Liquid leaves our drone's spray head from a spinning toothed disc, 84 mm across. We need the piece that carries this disc on the motor shaft and closes its channels from above.

Datum: the shaft's shoulder, 11 mm across, facing down. Below it the hollow shaft has an M8 thread, 8 mm long, and delivers liquid at its end. The shaft turns clockwise seen from above, at up to 14,000 rpm. The motor housing is 3 mm above the datum, with screw heads 1.65 mm high.

The disc's floor is 11 mm below the datum. Three pads on it, at 14 mm radius, rise to 8.5 mm below, and M3 screws come up through 3.4 mm holes in them. Its vanes begin at 21.5 mm radius and rise to 3.3 mm below. Pesticide all day; 1,600 a year.

At 14,000 rpm the part must run true, so I turn it from 6061-T6, with the thread, the hub's side and the disc's seat cut in one chucking. Anodising protects it from the liquid.

The hub is 43 mm across and 8.5 mm thick, so it rests on the disc's three pads. That leaves a 2.5 mm gap over the disc's floor, through which liquid from the shaft runs outward. The M8 thread goes right through and uses the whole length of the shaft's thread. It is right-handed: with this rotation, drag tightens it. Three M3 threads at 14 mm radius hold the disc, but they can't centre it: its 3.4 mm holes alone would let it sit 0.2 mm off the axis, and its 21 g would then shake the spray head with 9 N at 14,000 rpm. So the hub is a sliding fit inside the inner ends of the vanes, which centre the disc. These ends have 1 degree of moulding draft, so at the hub's lower edge, 2.5 mm above the disc's floor, they clear it by 0.04 mm a side. That play leaves about 2 N.

Outside the hub a flange 3 mm thick and 78 mm across roofs the vanes with 0.3 mm to spare. It ends 3 mm inside the disc's rim and leaves the teeth open. The rim runs at 57 m/s, which stresses it with only about 9 MPa. The top is flat, to pass under the screw heads.

The model, in build123d:

```python
"""Disc cover. Screws onto the hollow shaft, which runs clockwise seen from above and so tightens it. It roofs the disc's channels, and its hub centres the disc inside the vanes.
Z points up. The shaft's shoulder, on which the cover's top bears, lies at z = -317."""

import math
from collections import namedtuple
from build123d import *

TAP_PITCH = {3: 0.5, 4: 0.7, 5: 0.8, 6: 1.0, 8: 1.25}
SPINNER_SHAFT_D = 8
DISC_COVER_D, DISC_COVER_Z, DISC_COVER_T, DISC_HUB_D, DISC_HUB_T, DISC_SCREW_R = 78, -317, 3, 43, 8.5, 14
Z = Vector(0, 0, 1)
Drilled = namedtuple("Drilled", "at along d depth kind blind sink", defaults=("drill", False, 0))


def sin(degrees):
    return math.sin(math.radians(degrees))


def cos(degrees):
    return math.cos(math.radians(degrees))


def tan(degrees):
    return math.tan(math.radians(degrees))


def drill_depth(hole):
    """How deep the drill's full diameter goes: three pitches past a blind thread."""
    return hole.depth + (3 * TAP_PITCH[hole.d] if hole.kind == "tap" and hole.blind else 0)


def drill(holes):
    """Cuts these holes in the part that is being built."""
    for hole in holes:
        core = (hole.d - TAP_PITCH[hole.d] if hole.kind == "tap" else hole.d) / 2
        mouth = [(hole.sink / 2, 0), (hole.d / 2, (hole.sink - hole.d) / 2)] if hole.sink else [(hole.d / 2, 0)]
        points = [(0, 0), *mouth, (hole.d / 2, hole.depth)]
        if hole.blind and hole.kind == "tap":
            points += [(core, hole.depth), (core, drill_depth(hole))]
        points.append((0, drill_depth(hole) + core * tan(20) * hole.blind))
        cutter = Solid.revolve(Face(Wire.make_polygon([(r, 0, z) for r, z in points])), 360, Axis.Z)
        add(cutter.moved(Location(Plane(hole.at, z_dir=hole.along))), mode=Mode.SUBTRACT)


def outline(points, plane=Plane.XY, radius=0, inset=0):
    """A sketch of a polygon, with its corners rounded, or drawn in by a wall."""
    area = sum(a[0] * b[1] - a[1] * b[0] for a, b in zip(points, [*points[1:], points[0]]))
    with BuildSketch(plane) as sketch:
        Polygon(*(points if area > 0 else points[::-1]), align=None)
        if inset:
            offset(amount=-inset, kind=Kind.INTERSECTION)
        if radius:
            fillet(sketch.vertices(), radius)
    return sketch.sketch


def half_section(points):
    """A sketch of (radius, z) points, to revolve about Z."""
    return outline(points, Plane.XZ)


DISC_HUB_Z = DISC_COVER_Z - DISC_HUB_T
DISC_SCREWS = [(DISC_SCREW_R * cos(a), DISC_SCREW_R * sin(a)) for a in (0, 120, 240)]
DISC_COVER_OUTSIDE = [(DISC_HUB_D / 2, DISC_HUB_Z), (DISC_HUB_D / 2, DISC_COVER_Z - DISC_COVER_T), (DISC_COVER_D / 2, DISC_COVER_Z - DISC_COVER_T),
                      (DISC_COVER_D / 2, DISC_COVER_Z - 1), (DISC_COVER_D / 2 - 1, DISC_COVER_Z)]
DISC_COVER_HOLES = [Drilled((0, 0, DISC_HUB_Z), Z, SPINNER_SHAFT_D, DISC_HUB_T, "tap"), *(Drilled((x, y, DISC_HUB_Z), Z, 3, DISC_HUB_T, "tap") for x, y in DISC_SCREWS)]

with BuildPart() as part:
    revolve(half_section([(0, DISC_HUB_Z), *DISC_COVER_OUTSIDE, (0, DISC_COVER_Z)]), Axis.Z)
    drill(DISC_COVER_HOLES)

result = part.part
```
